Sixty-four round-bottomed sample tubes, 13 mm across, stand on this lowest plate of a removable rack, in 8 × 8 places at 21 mm (x) by 18.5 mm (y), about 1 kg in all. From the rack's centre, four posts with M3 threads stand on it at (-52.5, -78), (52.5, 78), (86.5, -64.75) and (-86.5, 64.75), and two 4 mm pins rise 6 mm from the deck below at (85, -30) and (-63, 71.5), so that the rack fits one way round. At each place a sprung feeler, 3.8 mm thick, hangs to within 0.6 mm of the deck and swings from the tube's axis to 7.5 mm off it, toward 221° from x. The rack must lie flat and survive serum and buffer; 600 a year.

Each tube needs a seat and, in the same spot, a free path for its feeler. A 7 mm hole centres the round bottom, which sinks in by 1 mm. A slot 5.3 mm wide runs from that hole toward 221°, its end centred 9.5 mm out, and lets the feeler swing through the plate. The tube then rests on the rest of the rim.

That makes 64 identical cut-outs, quick work for a laser in 4 mm clear acrylic, which also shows spills. The plate is 184 × 154 mm, with small ears round the two posts that lie at its edge.

The post screws come from below. Their heads sit in counterbores 1.8 mm deep, milled afterwards, so the rack lies flat and 2.2 mm of acrylic remains under each head. The pin holes are 4.3 mm, loose enough to drop the rack on by hand. Turned round, the plate finds no pins under its holes.

The model, in build123d:

```python
"""Rack floor."""

from functools import cache
from build123d import *

UP = Vector(0, 0, 1)
clear = {2: 2.4, 2.5: 2.9, 3: 3.4, 4: 4.5, 5: 5.5, 6: 6.6}
rack_half = (92, 77)
tube_pitch = (21, 18.5)
rack_posts = [(-52.5, -78), (52.5, 78), (86.5, -64.75), (-86.5, 64.75)]
rack_plates, rack_screw_sunk = (4, 5, 3), 1.8
tube_spots = [((i - 3.5) * tube_pitch[0], (j - 3.5) * tube_pitch[1]) for j in range(8) for i in range(8)]
sample_pins = [(85, -30), (-63, 71.5)]
pin_d = 4
feeler_turn = 221
feeler_d = 3.8


def on_z(z, spots):
    return [Vector(x, y, z) for x, y in spots]


def pins(spots, way, d, length, mode=Mode.ADD):
    with Locations(*[Plane(spot, z_dir=way) for spot in spots]):
        Cylinder(d / 2, length, align=(Align.CENTER, Align.CENTER, Align.MIN), mode=mode)


def holes(spots, way, d, depth):
    pins(spots, way, d, depth, Mode.SUBTRACT)


def circles(spots, d, mode=Mode.SUBTRACT):
    with Locations(*spots):
        Circle(d / 2, mode=mode)


def rack_outline():
    with BuildSketch() as outline:
        RectangleRounded(2 * rack_half[0], 2 * rack_half[1], 4)
        circles(rack_posts[:2], 12, Mode.ADD)
        circles(rack_posts, clear[3])
    return outline.sketch


def rack_floor(pins):
    with BuildPart() as plate:
        with BuildSketch():
            add(rack_outline())
            circles(pins, pin_d + 0.3)
        extrude(amount=rack_plates[0])
        holes(on_z(0, rack_posts), UP, 6, rack_screw_sunk)
    return plate.part


@cache
def make_rack_floor():
    with BuildPart() as plate:
        add(rack_floor(sample_pins))
        with BuildSketch():
            circles(tube_spots, 7, Mode.ADD)
            with Locations(*[Pos(spot) * Rot(0, 0, feeler_turn) * Pos(4.75, 0) for spot in tube_spots]):  # the feelers swing in these
                SlotCenterToCenter(9.5, feeler_d + 1.5)
        extrude(amount=rack_plates[0], mode=Mode.SUBTRACT)
    return plate.part


result = make_rack_floor()
```
